A toy controller has a thumb cylinder in each of its two handles. The cylinder's collar stands out through the handle's flat outer face and needs a cover.

Positions run along the cylinder from its rear pivot, and across from its centreline.

- The handle's face is 5 mm outside the centreline.
- The collar is 15.8 mm across, with small lugs out to 8 mm from the centreline. It occupies 28.3 to 35.1 mm.
- The barrel behind it is 13 mm across and also stands proud of the face; it must stay in view.
- Two holes in the face, 2.2 mm across and 9.5 mm deep, at 38.5 mm, 6.8 mm either side.
- From 41.1 mm on, the handle's rounded nose stands 2.3 mm proud of the face.
- The hand closes round it, so it must be smooth and stay put.
- One design for both handles.
- No tools for fitting; 120,000 a year.

The cover only has to shut in a collar that stands 3 mm proud, so it is a low ABS cap, 19.2 by 20.6 mm and 5.6 mm high, with edges well broken for the hand.

Its underside has a pocket 3.6 mm deep, which leaves 0.6 mm over the collar's lugs and 2 mm of roof. A groove across the top, 6 by 1.2 mm, is only 0.6 mm deep and leaves 1.4 mm of roof; at 1.2 mm deep it would leave 0.8 mm. The pocket runs out through the rear end, so the barrel passes under and stays visible. At the front two ribbed pegs press 5 mm deep into the handle's holes. The holes are deeper, so the cap always seats on the face. A solid front would be 5 mm thick beside 2 mm of roof, and would sink on top and slow the moulding. So the pocket runs on to 39.2 mm, which leaves a front wall of 1.8 mm. Each peg runs on up to the roof at its own thickness, without a boss, and joins the walls in its corner. That leaves about 3.2 mm at the thickest, in the two front corners.

A raised tab on the rear edge reaches 1 mm past it and brings the height to 6 mm. Beside the tab, the 1.8 mm edge break of the other sides would leave a lip only 0.2 mm thick, too sharp for the hand. So the break on this edge is 1 mm, which leaves 1 mm of thickness. The shape is the same on both sides of the centreline, so one cavity serves left and right. Pocket and pegs all point the same way, and the mould parts at the seat, with a step of 3.6 mm up to the pocket's roof at the open rear end. It needs no slides.

The part in CadQuery (millimetres):

```python
"""Grip cover. Shuts the collar in from outside; origin on the cylinder's centreline at its rear pivot, z forward along the cylinder, y across it, x out of the handle's face."""

import math
import cadquery as cq

DRAFT = 1.0  # degrees on walls
PIN_DRAFT = 0.6  # degrees on pins and their holes, which taper alike
PRESS, SLIP, RIB = 0.09, 0.1, 0.25  # a peg's four crush ribs over its hole, its core under it, and a rib's share of its width
SMALL_PEG = 2.2
GRIP_X = 42.5
HEAD_X = 47.5
COVER_PEGS = (38.5, 6.8)


def contour(outline, h, r, inset=0.0):
    """An outline at height h, moved in by inset, with corner radius r."""
    y0, y1, z0, z1 = outline
    return (
        cq.Sketch()
        .rect(y1 - y0 - 2 * inset, z1 - z0 - 2 * inset)
        .vertices()
        .fillet(max(r - inset, 0.15))
        .moved(cq.Location(((y0 + y1) / 2, (z0 + z1) / 2, h)))
    )


def skin(rows, r):
    """A body lofted through rows of (height, outline, inset)."""
    sections = [contour(outline, h, r, inset) for h, outline, inset in rows]
    return cq.Workplane("YZ").placeSketch(*sections).loft(ruled=True)


def slab(outline, root, tip, r=0.8, edge=0.0):
    """An outline extruded with draft from root to tip."""
    depth = abs(tip - root)
    inset = (depth - edge) * math.tan(math.radians(DRAFT))
    rows = [(root, outline, 0), (tip, outline, inset + edge)]
    if edge:
        rows.append((tip - math.copysign(edge, tip - root), outline, inset))
    return skin(sorted(rows), r)


def rod(d, end, edge):
    """A tapered pin along z, of diameter d at z = 0."""
    slope = math.tan(math.radians(PIN_DRAFT))
    neck = d / 2 - (end - edge) * slope
    return (
        cq.Workplane("XZ")
        .polyline([(0, -0.5), (d / 2 + 0.5 * slope, -0.5), (neck, end - edge), (neck - edge, end), (0, end)])
        .close()
        .revolve(360, (0, 0, 0), (0, 1, 0))
        .rotate((0, 0, 0), (0, 0, 1), 37)
    )


def ribbed(d, length, journal):
    """A peg along z for a hole of diameter d: full round as far as journal, and from there a core with crush ribs."""
    base = cq.Workplane("XY", origin=(0, 0, -1))
    cross = base.rect(2 * d, RIB * d).extrude(length + 1).union(base.rect(RIB * d, 2 * d).extrude(length + 1))
    grip = cross.union(base.circle(1.5 * d).extrude(journal + 1))
    crests = rod(d + PRESS, length - 0.2, 0.2).intersect(grip)
    return rod(d - SLIP, length, 0.3).union(crests)


seat = HEAD_X - GRIP_X
outline = (-9.6, 9.6, 20.4, 41)
longer = (-9.6, 9.6, 19.61, 41)  # keeps the rear edge upright for 0.8 more, so that its break is 1 and the others' 1.8
room = 3.6  # depth of the pocket
peg_root = SMALL_PEG + 2 * room * math.tan(math.radians(PIN_DRAFT))  # the pegs taper from the roof, and fit their holes from the seat on

cover = (
    skin([(seat, outline, 0), (seat + 3.8, outline, 0.07), (seat + 4.6, longer, 0.87), (seat + 5.6, longer, 1.87)], 2)
    .union(slab((-4.4, 4.4, 19.4, 23.6), seat + 3.6, seat + 6, r=0.8, edge=0.5))  # raised tab
    .cut(slab((-7.8, 7.8, 17, 39.2), seat, seat + room, r=1))
    .cut(slab((-3, 3, 35.2, 36.4), seat + 5.6, seat + 5, r=0.3))
)

peg = ribbed(peg_root, room + 5, journal=room).val()
for way in (1, -1):
    frame = cq.Plane(origin=(seat + room, way * COVER_PEGS[1], COVER_PEGS[0]), xDir=(0, 1, 0), normal=(-1, 0, 0))
    cover = cover.union(cq.Workplane(obj=peg.moved(cq.Location(frame))))

result = cover
```
